A robot's cables rise through a fixed steel tube in its base and twist there by 180° each way as the turret turns. They need a smooth lining that does not chafe them.

- Datum: the tube's lower end face, z = 0. The tube is 180 mm long with a 55 mm bore.
- The tube's upper end face is a ring from 56 to 61 mm in diameter.
- The turret turns above it. Its roof is at z = 183, with a 60 mm cable hole, in a recess of 68 mm.
- At least 10 mm is free below the tube.
- Clear way for the cables: 45 mm or more.
- The lining must stay in place when the robot is shipped at −20 °C, and must not touch the turret.
- Load: only the rubbing of loose strands and one air hose.
- 1,500 a year.

Strands that twist against steel would wear at the tube's edges, so the liner covers the whole bore and stands out past both its ends. Acetal slides well and turns cleanly from tube.

The outside is 55.1 mm, a light press in the 55 mm bore. Cold defeats that press: over 40 K acetal shrinks about 55 × 0.0001 × 40 = 0.2 mm more than steel. A collar of 61 × 2 mm therefore rests on the tube's upper end and keeps the liner from dropping. It leaves 1 mm to the turning roof.

The wall is 3 mm, which leaves a 49 mm way. The liner stands 2 mm out below, so no strand meets the tube's edge. Both mouths flare to 52 mm, since the strands lean outward there. The total length is 184 mm.

The model, in CadQuery:

```python
"""Tube liner. Here z = 0 lies 5 mm above the tube's lower end face, which is the brief's datum."""

import math
import cadquery as cq

LEAD_IN = 0.5
SEAL_SLANT = 30
BASE_BOSS_Z = 114
TUBE_BORE = 55
TUBE_FLANGE = (98, 5)
GEAR_ROOF_Z = 268
TUBE_SEAL_SEAT = (GEAR_ROOF_Z + 12, 8)  # level and depth
TUBE_END_WAY = (sum(TUBE_SEAL_SEAT), 4)


def ramp(rise):
    return rise / math.tan(math.radians(SEAL_SLANT))


LINER_WALL, LINER_COLLAR, LINER_RISE, LINER_FLOAT = 3, 2, 3, 1  # a cable liner's wall, its collar's length and rise
TUBE_LENGTH = sum(TUBE_END_WAY) - LINER_FLOAT - LINER_COLLAR - BASE_BOSS_Z


def liner(bore, start, shoulder):
    """A plastic tube with flared mouths, pressed up to its collar into a bore in which wires twist."""
    end = shoulder + LINER_COLLAR
    inner = bore / 2 - LINER_WALL
    outer = (bore + 0.1) / 2
    collar = bore / 2 + LINER_RISE
    flare = 1.5
    return (
        cq.Workplane("XZ")
        .polyline([
            (outer - LEAD_IN, start),
            (outer, start + LEAD_IN),
            (outer, shoulder),
            (collar, shoulder),
            (collar, end - LEAD_IN),
            (collar - LEAD_IN, end),
            (inner + flare, end),
            (inner, end - ramp(flare)),
            (inner, start + ramp(flare)),
            (inner + flare, start),
        ])
        .close()
        .revolve(360, (0, 0), (0, 1))
    )


result = liner(TUBE_BORE, -TUBE_FLANGE[1] - 2, TUBE_LENGTH)
```
